Outer part of a prosthetic little finger, from middle joint to tip; 1,000 a year. Datum: the middle joint's pivot; X to the tip, Z to the gripping side, mm.

It hinges on a 2.97 pin between metal ears 10 apart, rounded to a 4.6 radius. A steel link, 2 thick with an eye of 2.2 radius, curls it through 103° by a 2 × 8 mm pin at (4, 4.5), which has to stay put in your part. The fingertip lies at x 34. A soft rubber pad, bonded on, must cover the tip's gripping side and wrap its end.

The worst load is 32 N on the pad at x 26, bending the finger backward. The link then acts on a lever of 3.3. Neighbouring fingers leave 16 of width. It sees rain, hand cream and −5 to +45 °C.

The load makes 32 N × 26 mm = 0.83 Nm, so the link pulls with about 250 N. The 2 mm pin bears on 2.9 mm of plastic either side of the link's slot: 250 / 11.6 = 22 MPa. Glass-filled PA6 carries that, weighs little and moulds in its final gloss.

A tongue 9.6 mm wide enters the ears. A 2.2 mm slot, open to the gripping side, lets the link in and draws straight from the mould. The pivot hole is moulded small and reamed to 3.02 mm, so the joint has only 0.05 mm of play. The link's pin has a 1.96 mm hole, for a knurled end to grip.

Beyond the tongue the body is at most 13.6 mm wide, and its last 19.5 mm bends 20° toward the grip, so the pad meets objects flat. The pad sits in a stepped seat with a channel under it. The channel gives the adhesive side walls to hold and keeps the plastic thin.

The part in build123d (millimetres):

```python
"""Little segment."""

import functools
import math
from bisect import bisect
from itertools import accumulate
from build123d import *

OUTER_LENGTH = {"Index": 45, "Middle": 50, "Little": 34}  # the ring finger shares the index's
TIP_BEND = 20
TIP_LENGTH = 19.5
LINK_LUG = (4, 4.5)  # its pin in the outer segment: 103 degrees for the knuckle's 90
LINK_SLOT = 2.2
PIN_D = 2
PIVOT_D = 3
LEAD_IN = 0.3
LUG_HALF = 4.8
EAR_R = 4.6
FINGER_GAP = (LINK_SLOT, 7, -2.6)
CHANNEL_FROM = 8.8
CHANNEL_HALF = 4
CHANNEL_FLOOR = -3
ROOT_FACET, PIVOT_CORED = ((4, 4.1), (17, 6.7)), 2.6  # the flat on the gripping side of an outer segment; its pivot hole before reaming
X, Y, Z = Vector(1, 0, 0), Vector(0, 1, 0), Vector(0, 0, 1)
CUT, KEEP = Mode.SUBTRACT, Mode.INTERSECT


def swung(point, angle, about=(0, 0)):
    c, s = math.cos(math.radians(angle)), math.sin(math.radians(angle))
    return about[0] + c * point[0] - s * point[1], about[1] + s * point[0] + c * point[1]


def bearing_of(a, b):
    return math.degrees(math.atan2(b[1] - a[1], b[0] - a[0]))


def facing_up(edges):
    face = Face(Wire(edges))
    return face if face.normal_at().Z > 0 else -face


def belt(*wheels):
    """The outline of a belt laid anticlockwise round (x, y, r): r is negative at a hollow and left off at a corner."""
    wheels = [(*w, 0)[:3] for w in wheels]
    runs = []
    for a, b in zip(wheels, wheels[1:] + wheels[:1]):
        way = bearing_of(a, b) - math.degrees(math.asin((b[2] - a[2]) / math.dist(a[:2], b[:2])))
        runs.append((swung((0, -a[2]), way, a), swung((0, -b[2]), way, b), way))
    edges = []
    for wheel, before, after in zip(wheels, runs[-1:] + runs, runs):
        if wheel[2]:
            edges.append(Edge.make_tangent_arc(before[1], swung((1, 0), before[2]), after[0]))
        edges.append(Edge.make_line(after[0], after[1]))
    return facing_up(edges)


def outline(*corners):
    """A polygon through (x, y), or (x, y, r) where the corner is rounded."""
    points, ends = [Vector(*c[:2]) for c in corners], []
    for corner, a, p, b in zip(corners, points[-1:] + points, points, points[1:] + points[:1]):
        u, v = (a - p).normalized(), (b - p).normalized()
        back = corner[2] / math.tan(math.radians(u.get_angle(v)) / 2) if len(corner) > 2 else 0
        ends.append((p + u * back, -u, p + v * back))
    edges = []
    for (start, way, end), following in zip(ends, ends[1:] + ends[:1]):
        if (end - start).length > 1e-6:
            edges.append(Edge.make_tangent_arc(start, way, end))
        edges.append(Edge.make_line(end, following[0]))
    return facing_up(edges)


def stepped(*steps):
    """The half section of a turned piece, through (x, diameter)."""
    return outline(*((x, d / 2) for x, d in steps))


def hole(d, at, way, depth, point=False, sink=0, mode=CUT):
    """A hole from `at` along `way`, with the drill's point and a 90 degree countersink if asked."""
    mouth = ((-1, sink), (0, sink), ((sink - d) / 2, d)) if sink else ((0, d),)
    steps = ((mouth[0][0], 0), *mouth, (depth, d), (depth + point * d / 2 / math.tan(math.radians(59)), 0))
    way = Vector(way).normalized()
    revolve(Plane(at, way, way.cross(Z if abs(way.Z) < 0.9 else X)) * stepped(*steps), Axis(at, way), mode=mode)


def cross_holes(d, *places):
    for x, z in places:
        hole(d, (x, -20, z), Y, 40)


def lead_ins(d, half, *places):
    """Countersinks both mouths of cross holes, in faces `half` from the middle."""
    for x, z in places:
        for way in (1, -1):
            hole(d, (x, way * half, z), -way * Y, 2 * LEAD_IN, sink=d + 2 * LEAD_IN)


def section(x, y0, y1, z0, z1, n, mid, slope, side):
    """The outline across X at x: y0 to y1 wide at height mid, z0 to z1 high. n: 2 an ellipse, 3 full, 6 nearly square; (above, below) if they differ. Both halves lean in from mid by slope, the draft."""
    y, half, edges = (y0 + y1) / 2, (y1 - y0) / 2, []
    for high, power in zip((z1 - mid, z0 - mid), n if isinstance(n, tuple) else (n, n)):
        if abs(high) < 1e-6:
            edges.append(Edge.make_line((x, y1, mid), (x, y0, mid)))
            continue
        lean = min(slope * abs(high), 0.6 * half)
        turns = [k * math.pi / 400 for k in range(401)]
        rise = [abs(math.sin(t)) ** (2 / power) if 0 < k < 400 else 0 for k, t in enumerate(turns)]
        fine = [Vector(x, y + (half - lean * r) * math.copysign(abs(math.cos(t)) ** (2 / power), math.cos(t)), mid + high * r) for t, r in zip(turns, rise)]
        run = [0, *accumulate((b - a).length for a, b in zip(fine, fine[1:]))]
        spots = [(bisect(run, s := run[-1] * k / 12) - 1, s) for k in range(1, 12)]
        points = [fine[0], *(fine[i] + (fine[i + 1] - fine[i]) * ((s - run[i]) / (run[i + 1] - run[i])) for i, s in spots), fine[-1]]
        ways = [Vector(0, -lean, way * high).normalized() * (run[-1] / 12) for way in (1, -1)]
        edges.append(Edge.make_spline(points, ways, parameters=list(range(13)), scale=False))
    return Wire([edges[side < 0], Edge.make_line((x, y0, mid), (x, y1, mid))] if side else edges)


def rounded(s, depth, how):
    """Rows that close the end s over depth: a "dome", a barrel about "y" or "z" (which narrows at its tip, for draft), or "flat" with an edge of that radius."""
    x, y0, y1, z0, z1, n, mid = s
    y, out = (y0 + y1) / 2, []
    for f in (0.12, 0.2, 0.3, 0.4, 0.5, 0.6, 0.7, 0.8, 0.87, 0.93, 0.97, 0.99, 1):
        fy, fz = {"dome": (f, f), "y": (1, f), "z": (f, 1 - (1 - f) ** 4 * 1.3), "flat": (1, 1)}[how]
        edge = abs(depth) * (1 - f) * (how == "flat")
        out.append((x + depth * (1 - math.sqrt(1 - f * f)), y + (y0 - y) * fy + edge, y + (y1 - y) * fy - edge, mid + (z0 - mid) * fz + edge, mid + (z1 - mid) * fz - edge, n, mid))
    return out


def even(rows):
    """Rows at even steps, on curves that pass through the given ones and never overshoot them: a loft through uneven sections bulges."""
    flat = [(*r[:5], *(r[5] if isinstance(r[5], tuple) else (r[5], r[5])), r[6]) for r in rows]
    steps = [math.hypot(b[0] - a[0], max(abs(v - u) for u, v in zip(a[1:5], b[1:5]))) for a, b in zip(flat, flat[1:])]
    rates = [[(v - u) / h for u, v in zip(a, b)] for a, b, h in zip(flat, flat[1:], steps)]
    slopes = [rates[0], *([2 * p * q / (p + q) if p * q > 0 else 0 for p, q in zip(a, b)] for a, b in zip(rates, rates[1:])), rates[-1]]
    out, count = [], min(max(round(sum(steps) / 15), 20), 40)
    for i in range(count):
        s, k = i * sum(steps) / (count - 1), 0
        while k < len(steps) - 1 and s > steps[k]:
            s, k = s - steps[k], k + 1
        t, h = s / steps[k], steps[k]
        r = [(1 + 2 * t) * (1 - t) ** 2 * a + t * (1 - t) ** 2 * h * p + t * t * (3 - 2 * t) * b + t * t * (t - 1) * h * q for a, b, p, q in zip(flat[k], flat[k + 1], slopes[k], slopes[k + 1])]
        out.append((*r[:5], (r[5], r[6]), r[7]))
    return out


def laid(rows, wall, start, end, past):
    rows = [(*r[:5], r[5] if len(r) > 5 else 2.5, r[6] if len(r) > 6 else (r[3] + r[4]) / 2) for r in rows]
    if wall:
        slope = lambda k, i: (rows[min(k + 1, len(rows) - 1)][i] - rows[max(k - 1, 0)][i]) / (rows[min(k + 1, len(rows) - 1)][0] - rows[max(k - 1, 0)][0])
        rows = [(r[0], *(r[i] + wall * math.hypot(1, slope(k, i)) * (1 if i % 2 else -1) for i in range(1, 5)), *r[5:]) for k, r in enumerate(rows)]
    for way, how in ((1, start), (-1, end)):
        first, rest = (rows[0], rows[1:]) if way > 0 else (rows[-1], rows[-2::-1])
        first = (first[0] + way * (wall if how else -past * bool(wall)), *first[1:])
        rows = ((rounded(first, way * max(how[0] - wall, 1), how[1]) if how else [first]) + rest)[::way]
    return even(rows)


def body(rows, wall=0.0, start=None, end=None, side=0, past=1.0, draft=1.5, at=Plane.XY):
    """A smooth solid along X through rows (x, y0, y1, z0, z1, n, mid); n and mid may be left off; mid = z0 (a flat bottom) is for solid bodies with square or dome ends only.
    start, end: (depth, "dome", "y", "z" or "flat") closes that end inside the first or last x, round or with an edge radius, and the next row lies further in than depth; None cuts it square and leaves it open.
    With wall: the room inside, which runs past an open end. side: 1 or -1 gives only what lies above or below mid; a room then reaches 1 past it, so that a half shell is the one less the other. at: where X, Y and Z lie."""
    rows = [(*r[:6], r[6] - side * bool(wall)) for r in laid(rows, wall, start, end, past)]
    near = [(rows[max(k - 1, 0)], rows[min(k + 1, len(rows) - 1)]) for k in range(len(rows))]
    steep = [min(math.hypot(1, max(abs(b[1] - a[1]), abs(b[2] - a[2])) / (b[0] - a[0])), 4) for a, b in near]
    return Solid.make_loft([at * section(*r, math.tan(math.radians(draft)) * s, side) for r, s in zip(rows, steep)])


@functools.cache
def outer_skin(length):
    bend, rise = length - TIP_LENGTH, math.tan(math.radians(TIP_BEND))
    waist = [(bend - 6, -6.3, 6.3, -5.6, 5.4, 2.7, 0)] if bend > 20 else []
    rows = [(EAR_R + 0.3, -6.5, 6.5, -6.4, 5, 3, 0), (9.5, -6.8, 6.8, -6.6, 6, 2.9, 0), *waist, (bend, -6.6, 6.6, -5.6, 6.4, 2.6, 0.4),
            *((bend + run, -half, half, up * rise - deep, up * rise + deep + 1, 2.5, up * rise + 0.5) for run, up, half, deep in ((7, 7, 6.7, 5.6), (TIP_LENGTH, 14, 6.2, 4.8)))]
    (x0, _), (x1, _) = ROOT_FACET
    with BuildPart() as skin:
        add(body(rows, end=(6, "dome"), draft=0))
        extrude(Plane.XZ * outline(*ROOT_FACET, (x1 + 8, 12), (x0, 12)), 10, both=True, mode=CUT)
    return skin.part


def pad_seat(start, length, slope, lift=0):
    """Side view of all that the pad takes of a tip."""
    at = lambda x, off: (x, (x - start) * slope + off + lift)
    return outline(at(start - 1, 14), at(start + 0.5, 1.6), at(start + 4, -0.6), at(length - 4.5, -1.4), at(length - 3, -10), at(length + 3, -10), at(length + 3, 14))


@functools.cache
def pad_channel(start, bend, end, slope, half, less=0):
    """The hollow of an outer segment, with draft; the pad's tongue is the same, less the glue line."""
    floor = CHANNEL_FLOOR + less
    side = outline((start + less, floor, 1), (bend + 1, floor), (end - less, floor + (end - bend - 1) * slope, 1), (end + 0.5 - less, 20), (start - 0.5 + less, 20))
    with BuildPart() as channel:
        extrude(Plane.XZ * side, 10, both=True)
        extrude(Plane.YZ * outline((less - half, -5), (half - less, -5), (half + 0.5 - less, 20), (less - half - 0.5, 20)), 60, mode=KEEP)
    return channel.part


def finger_channel(length, less=0):
    return pad_channel(CHANNEL_FROM, length - TIP_LENGTH, length - 7, math.tan(math.radians(TIP_BEND)), CHANNEL_HALF - 0.6, less)


def finger_seat(length):
    return Plane.XZ * pad_seat(length - TIP_LENGTH - 1, length, math.tan(math.radians(TIP_BEND)))


def link_gap(wide, reach, floor):
    """Section of the slot in a tongue, with draft."""
    top = wide / 2 + (20 - floor) * 0.011
    return Plane.YZ.offset(reach) * outline((-wide / 2, floor), (wide / 2, floor), (top, 20), (-top, 20))


def outer_moulding(size):
    length = OUTER_LENGTH[size]
    with BuildPart() as segment:
        add(outer_skin(length))
        extrude(Plane.XZ * belt((0, 0, EAR_R), (6.4, 0.6 - EAR_R), (*LINK_LUG, 2.7)), LUG_HALF, both=True)
        extrude(finger_seat(length), 10, both=True, mode=CUT)
        add(finger_channel(length), mode=CUT)
        extrude(link_gap(*FINGER_GAP), -15, mode=CUT)
        cross_holes(PIVOT_CORED, (0, 0))
        cross_holes(PIN_D - 0.04, LINK_LUG)  # for a knurled pin
        lead_ins(PIN_D - 0.04, LUG_HALF, LINK_LUG)
    return segment.part


size = "Little"

with BuildPart() as segment:
    add(outer_moulding(size))
    cross_holes(PIVOT_D + 0.02, (0, 0))

result = segment.part
```
